This short pipe delivers pesticide on to a spinning spray disc, 6 litres a minute. Take its outlet as the datum and measure along its axis.

The outlet dips 1 mm into the disc's open well, between an 11 mm hub and a 40 mm rim that both turn at up to 11,500 rpm. The axis stands 14 mm from the disc's centre there and leans 21 degrees away from it going up. A plastic stalk holds the pipe in an 8.1 mm bore. At the top an anti-drip valve is pushed on. Its socket is 7.9 mm wide, begins 31 mm from the outlet and is 6 mm deep.

It sees every farm chemical and never gets dried. Forty thousand a year.

An 8 mm outside diameter grips in the valve's 7.9 mm socket and leaves a glue line in the 8.1 mm bore. It also keeps clear of the moving parts: inside the well the pipe reaches from about 10 to 19 mm off the disc's centre, between a hub of 5.5 mm radius and a rim of 20.

Stainless 316 resists the chemicals and is stiff enough for a 0.5 mm wall. That leaves a 7 mm bore, in which 6 litres a minute flow at 0.1 l/s / 38.5 mm² = 2.6 m/s. A moulded pipe would need a thicker wall and lose bore.

The length is 37 mm, from the outlet to the bottom of the valve's socket. It is standard tube, sawn square, tumbled to take off the burrs and passivated.

CAD program (OpenSCAD, mm):

```openscad
// Feed pipe.

$fn = 96;

eps = 0.01;

FEED_D = 8;
FEED_WALL = 0.5;
FEED_LENGTH = 37;

module ring(bore, d, z0, z1) {
    translate([0, 0, z0])
        difference() {
            cylinder(d = d, h = z1 - z0);
            translate([0, 0, -eps])
                cylinder(d = bore, h = z1 - z0 + 2 * eps);
        }
}

ring(FEED_D - 2 * FEED_WALL, FEED_D, 0, FEED_LENGTH);
```
